Drips and drizzle must be kept out of a drone's battery bay, where a hatch closes on a recessed metal bed and is opened at every battery change. The bed's flat face is 205 x 97 mm about its centre, and its opening is 160 x 90 mm with end notches out to 198 x 60 mm and 6 mm corners. Four round spacers, 12 mm across on a 178 x 80 mm rectangle, hold the hatch 2 mm above the bed, and two angles bonded under the hatch, 142 mm long and 87 mm apart over their outer faces, stiffen it along the opening's long sides; the seal stays on the bed when the hatch comes off, and twenty are needed a year.

A soft seal suits a plastic hatch held by only four screws, since a hard one would lift it between them. I use self-adhesive closed-cell EPDM foam, which does not soak up water and stays on the bed. It is laser cut, so twenty a year need no die. The foam must have no neoprene or PVC in it, as these give off hydrogen chloride under the laser.

The free thickness is 3 mm. The spacers stop the hatch at 2 mm, so there the foam is always squeezed by a third, however hard the screws are tightened.

The outline is 204 x 97 mm and fills the flat face. Beside the opening the bed is only 3.5 mm wide, so the foam overhangs the edge by 1 mm and makes a 4.5 mm band. At the notches the band is 4 mm. Holes of 13 mm clear the 12 mm spacers, and foam runs right round each one, so water at a screw cannot spread sideways into the bay.

The part in build123d (millimetres):

```python
"""Hatch gasket. Drawn at its free thickness."""

from build123d import *

CORNERS = [(1, -1), (-1, -1), (-1, 1), (1, 1)]  # signs of x and y at a rectangle's corners
OPENING, OPENING_NOTCH, OPENING_R = (160, 90), (198, 60), 6  # with finger room at both ends
HATCH_SCREWS = (178, 80)
GASKET, GASKET_T, GASKET_HOLE, GASKET_LIP = (204, 97), 3, 13, 1  # its lip overhangs the opening's edge


def grid(spacing, x=0):
    """The four corners of a rectangle about (x, 0)."""
    return [(x + sx * spacing[0] / 2, sy * spacing[1] / 2) for sx, sy in CORNERS]


def opening_outline(inset=0):
    with BuildSketch() as opening:
        Rectangle(*OPENING)
        Rectangle(*OPENING_NOTCH)
        fillet(opening.vertices(), OPENING_R)
        if inset:
            offset(amount=-inset)
    return opening.sketch


with BuildPart() as gasket:
    with BuildSketch():
        RectangleRounded(*GASKET, 2)
        add(opening_outline(GASKET_LIP), mode=Mode.SUBTRACT)
        with Locations(grid(HATCH_SCREWS)):
            Circle(GASKET_HOLE / 2, mode=Mode.SUBTRACT)
    extrude(amount=GASKET_T)

result = gasket.part
```
